The middle section of a six-pole DC motor carries the magnets, returns their flux and is the outer wall. Positions are from its front shoulder, angles from the locating pins.

- Six magnets, 95 mm long and 4.45 mm thick, centred every 60° from 0°. They lie on a 117.5 mm bore, from 5 mm ahead of the shoulder to 90 behind it, and must be stopped there.
- The magnets' sides are 18 mm apart. Stainless channels, 17.8 mm wide and reaching out to radius 61.7, go between them and round the studs.
- Each pole carries 2.6 mWb; half returns to each side.
- Six M5 studs run through on a 117 mm circle from 30°.
- The end housings are 140 mm outside, 97.5 mm apart, with 133 H7 registers 6 mm deep.
- O-rings 130 x 1.5 mm seal both joints against coolant.
- 3 mm slotted spring pins at radius 62.5 stand 5 mm up from the floors of both registers.
- Nameplate pins, 1.6 mm, enter 3.5 mm at 78, at 65° and 115°.
- 600 a year; peak torque 50 N·m.

Flux decides the material and the wall. Mild steel S235 carries it, and tube leaves little to turn away. Bore and both spigots are turned in one chucking, so the magnets run true to the housings.

Between the seats I broach six gaps, 18 mm wide and flat at radius 61.8. They part neighbouring poles, take the channels with 0.1 mm of play on each side and let the studs through. The wall is 7.5 mm at their corners, or 780 mm² with the spigots, and 1.3 mWb / 780 mm² gives 1.7 T, close to what this steel takes.

Behind the magnets the bore steps in to 114.5 mm, so each magnet is pushed home against a face.

The spigots are 132.95 mm across and 5.5 mm long, so the shoulders meet before the spigots bottom. Their grooves, 130.7 mm across, squeeze the 1.5 mm cord to 1.15 mm. The pin holes are 3.6 mm: a 3 mm spring pin is 3.3 to 3.5 mm across before it is driven, and the half that stands out stays sprung open, so a 3.2 mm hole would be up to 0.3 mm too tight. The nameplate's holes stop at 5 mm and open no way into the motor.

The model, in build123d:

```python
"""Yoke. z = 0 is the front shoulder; STACK_AT and PLATE_AT count from the motor's mounting face, FRONT_L ahead of it."""

import math
from build123d import *

BODY_D = 140
FRONT_L = 83
YOKE_L = 97.5
REGISTER_D = 133
SPIGOT_L = 5.5
PILOT_PLAY = 0.05
EDGE = 0.5
SEAM = 0.2
POLES = 6  # brushes lie on the poles' centre lines, tie studs between the poles
STUD_START = 30
PIN_R, PIN_HOLE_L = 62.5, 5.5  # one spring pin clocks each housing to the yoke
O_GROOVE_D, O_GROOVE_W, O_GROOVE_AT = 130.7, 2, 1.5  # from the shoulder
ARMATURE_D, AIR_GAP, MAGNET_T = 107, 0.75, 4.5
SEAT_D = ARMATURE_D + 2 * (AIR_GAP + MAGNET_T)
MAGNET_STOP = 1.5
GAP_W, GAP_R = 18, 61.8  # relieved gaps between the raised seats
PLATE_AT = 161
RIVET_ANGLE = 25
RIVET_DRILL_L = 5
SHEETS = 190
SHEET_T = 0.5
STACK_AT = 78
STACK_L = SHEETS * SHEET_T
SPRING_PIN_D = 3  # nominal diameter: that of the housing's hole, into which it is driven
GROOVED_PIN_D = 1.6  # shank and drilled hole
DOWN = (Align.CENTER, Align.CENTER, Align.MAX)
FLIP = Rot(180, 0, 0)


def polar(radius, angle):
    return radius * math.cos(math.radians(angle)), radius * math.sin(math.radians(angle))


def radial(angle, radius, z):
    """A place on a barrel: its z points outward and its y along the barrel."""
    return Location(Plane(origin=(*polar(radius, angle), z), x_dir=(*polar(1, angle + 90), 0), z_dir=(*polar(1, angle), 0)))


def half_section(*corners):
    """The sketch to revolve, from corners (diameter, z)."""
    with BuildSketch(Plane.XZ) as section:
        with BuildLine():
            Polyline(*[(d / 2, z) for d, z in corners], close=True)
        make_face()
    return section.sketch


LEAD_IN_D, LEAD_IN_L = 0.8, 1.1  # 20 degrees, to lead the O-rings onto the spigots
SPIGOT_D = REGISTER_D - PILOT_PLAY
YOKE_END = [(SPIGOT_D - LEAD_IN_D, SPIGOT_L), (SPIGOT_D, SPIGOT_L - LEAD_IN_L), (SPIGOT_D, 0), (BODY_D - 2 * SEAM, 0), (BODY_D, -SEAM)]  # outward from a shoulder
STOP_D, STOP_AT = SEAT_D - 2 * MAGNET_STOP, STACK_AT + STACK_L - FRONT_L
YOKE_BORE = [(SEAT_D + 2 * EDGE, -SPIGOT_L), (SEAT_D, EDGE - SPIGOT_L), (SEAT_D, STOP_AT), (STOP_D, STOP_AT), (STOP_D, YOKE_L + SPIGOT_L - EDGE), (STOP_D + 2 * EDGE, YOKE_L + SPIGOT_L)]
PIN_SLIP_D = SPRING_PIN_D + 0.6  # the pin's standing half stays sprung open, up to 0.5 over nominal

with BuildPart() as yoke:
    revolve(half_section(*[(d, -z) for d, z in YOKE_END], *[(d, YOKE_L + z) for d, z in YOKE_END[::-1]], *YOKE_BORE[::-1]), Axis.Z)
    for z in (-O_GROOVE_AT - O_GROOVE_W, YOKE_L + O_GROOVE_AT):
        revolve(half_section((O_GROOVE_D, z), (BODY_D, z), (BODY_D, z + O_GROOVE_W), (O_GROOVE_D, z + O_GROOVE_W)), Axis.Z, mode=Mode.SUBTRACT)
    with BuildSketch(Plane.XY.offset(-SPIGOT_L)):
        with PolarLocations(0, POLES, STUD_START):
            Rectangle(GAP_R, GAP_W, align=(Align.MIN, Align.CENTER))
    extrude(amount=YOKE_L + 2 * SPIGOT_L, mode=Mode.SUBTRACT)
    with Locations(Pos(PIN_R, 0, -SPIGOT_L) * FLIP, Pos(PIN_R, 0, YOKE_L + SPIGOT_L)):
        Cylinder(PIN_SLIP_D / 2, PIN_HOLE_L, align=DOWN, mode=Mode.SUBTRACT)
    with Locations(*[radial(90 + side * RIVET_ANGLE, BODY_D / 2, PLATE_AT - FRONT_L) for side in (-1, 1)]):
        Hole(GROOVED_PIN_D / 2, RIVET_DRILL_L)

result = yoke.part
```
